- Needed: a housing for the ball bearing beside the pressing roller of a roof welding machine. It also fixes the axle endwise.
- Datum: the machined face of the chassis wall, on the axle's axis, measured outward.
- Bearing 12 × 28 × 8 lies from 0 to 8 mm. The wall behind it has a 22 mm hole.
- A side plate covers the wall from 0 to 6 mm, with a 36 mm H7 bore on the axis.
- The roller's hub turns in front: a 17 mm collar reaches in to the bearing, and a flat rim, 72 to 88 mm in diameter, runs at 13 mm.
- The roof is 50 mm below the axis; stay 5 mm clear of it.
- Load: up to 120 N radially (50 N from the roller, 68 N from the drive belt) and 72 N endwise, either way.
- Wet grit is thrown up here. Yearly need: 1,000.

The bearing must sit true to the side plate's bore and be held both ways. A 36 mm spigot enters that bore, and the bearing's seat lies inside it, with 4 mm of wall between. Seat, spigot and shoulder are turned in one chucking, so they share one axis.

The seat is exactly 8 mm deep. Its shoulder holds the outer ring on one side and the chassis wall on the other, so no retaining ring is needed. It is bored 0.02 mm under size for a press fit. The 22 mm opening clears the hub's collar by 2.5 mm.

The flange is 84 mm across and 6 mm thick. It overlaps the hub's rim and leaves a 1 mm gap, which keeps coarse grit out of the hub, and it stays 8 mm above the roof. Three countersunk M4 screws on a 26 mm radius go through the side plate into the wall.

At 120 / (28 × 8) = 0.5 MPa in the seat, aluminium 6061 is ample. It is anodised against the wet.

CAD program (CadQuery, mm):

```python
"""Bearing flange.

The origin lies on the axle's axis in the flange's outer face, 12 mm out from the chassis wall;
z runs inward, to the wall at z = 12, and x points up.
"""

import math
import cadquery as cq

CLEAR = {2: 2.4, 3: 3.4, 4: 4.5, 5: 5.5, 6: 6.6, 8: 9}  # ISO 273 clearance holes
BEARING_GRIP = 0.02


def polar(radius, angle, centre=(0, 0)):
    return centre[0] + radius * math.cos(math.radians(angle)), centre[1] + radius * math.sin(math.radians(angle))


BODY_LEFT = 62
SIDE_PLATE_X = 68
FLANGE_X, FLANGE_D, FLANGE_SPIGOT = 56, 84, 36
BEARING_6001 = (12, 17.1, 28, 8)
BEARING_X = (60, 153)
FLANGE_HOLES = [polar(26, angle) for angle in (60, 180, 300)]


def turned(points):
    """Revolves a half section of (radius, z) about z."""
    return cq.Workplane("XZ").polyline(points).close().revolve(360, (0, 0, 0), (0, 1, 0))


def countersinks(body, places, m):
    """Clearance holes for ISO 10642 screws."""
    return (
        body.faces("<Z")
        .workplane(origin=(0, 0, 0))
        .pushPoints(places)
        .cskHole(CLEAR[m], 2 * 1.12 * m, 90)
    )


face, end, shoulder, r, spigot = BODY_LEFT - FLANGE_X, SIDE_PLATE_X - FLANGE_X, BEARING_X[0] - FLANGE_X, BEARING_6001[2] / 2 - BEARING_GRIP / 2, FLANGE_SPIGOT / 2 - 0.02
flange = turned([(11, 0), (FLANGE_D / 2 - 1, 0), (FLANGE_D / 2, 1), (FLANGE_D / 2, face), (spigot, face), (spigot, end - 0.5), (spigot - 0.5, end),
                 (r + 0.3, end), (r, end - 0.6), (r, shoulder), (11, shoulder)])
flange = countersinks(flange, FLANGE_HOLES, 4)

result = flange
```
